- Connects a servo's horn to a robot's leg and raises the leg when the horn turns.
- Runs on two fixed phosphor bronze journals of 2.95 mm diameter, 56 mm apart and parallel.
- Each journal leaves 1.7 mm of length between its flange and a 4 mm screw head.
- Pull: 46 N when the foot lands.
- Push: about 120 N if the foot catches an edge once the horn has turned 20° and the servo stalls.
- Both ends swing through part of a turn at every step, dry and without grease.
- Six a year. Play at the journals shows up as play at the foot, about four times as large.

Pull is easy here: 46 N on a section of 1.6 × 1.5 mm is 19 MPa. The push sets the section. A pinned stainless strip of that size and 56 mm length buckles at π² × 193,000 × 0.45 / 56² = 270 N, over twice the 120 N of a caught foot. The strip is straight, so the force runs along its middle and doesn't bend it.

I laser-cut the outline from 1.5 mm sheet, which leaves 0.2 mm of side play on the journals. The eyes are 6 mm across, so 1.5 mm of metal stays round each hole. A 3 mm radius blends each eye into the strip.

A laser-cut hole is too rough for a bearing. Both eyes are drilled and reamed to 3.00 mm in one jig, which gives 0.05 mm of clearance and keeps the centre distance the same on all six.

The part in build123d (millimetres):

```python
"""Lift link. A straight stainless strip, nearly square in section, with an eye at each end, loaded along its middle."""

from collections import namedtuple
from math import radians, tan
from build123d import *

PITCHES = {2: 0.4, 2.5: 0.45, 3: 0.5}
LEAD_IN = 0.3
LINK_L = 56
LINK_W, LINK_T, LINK_EYE_D, LINK_BORE, LINK_R = 1.6, 1.5, 6, 3, 3
Bore = namedtuple("Bore", "at along d depth kind through lead_in", defaults=["drill", False, LEAD_IN])


def bore_cutters(bores):
    """The room of each hole, with the drill's point and, on rod and pin seats, a lead-in."""
    cutters = []
    for bore in bores:
        r = bore.d / 2
        mouth = [(r + bore.lead_in, 0), (r, bore.lead_in)] if bore.kind in ("seat", "ream") else [(r, 0)]
        core = r - PITCHES[bore.d] / 2 if bore.kind == "tap" else r
        run_out = [(core, bore.depth), (core, bore.depth + 1.5)] if bore.kind == "tap" else []
        tip = (run_out[-1][1] if run_out else bore.depth) + core / tan(radians(59))
        outline = Wire.make_polygon([(x, 0, z) for x, z in [(0, 0), *mouth, (r, bore.depth), *run_out, (0, tip)]])
        cutters.append(Plane(bore.at, z_dir=bore.along) * Solid.revolve(Face(outline), 360, Axis.Z))
    return cutters


LINK_BORES = [Bore((x, 0, LINK_T), (0, 0, -1), LINK_BORE, LINK_T + 2, "ream", lead_in=0.1) for x in (0, LINK_L)]

with BuildPart() as part:
    with BuildSketch() as plan:
        Rectangle(LINK_L, LINK_W, align=(Align.MIN, Align.CENTER))
        with Locations((0, 0), (LINK_L, 0)):
            Circle(LINK_EYE_D / 2)
        fillet([v for v in plan.vertices() if abs(abs(v.Y) - LINK_W / 2) < 1e-3], LINK_R)
    extrude(amount=LINK_T)
    add(bore_cutters(LINK_BORES), mode=Mode.SUBTRACT)

result = part.part
```
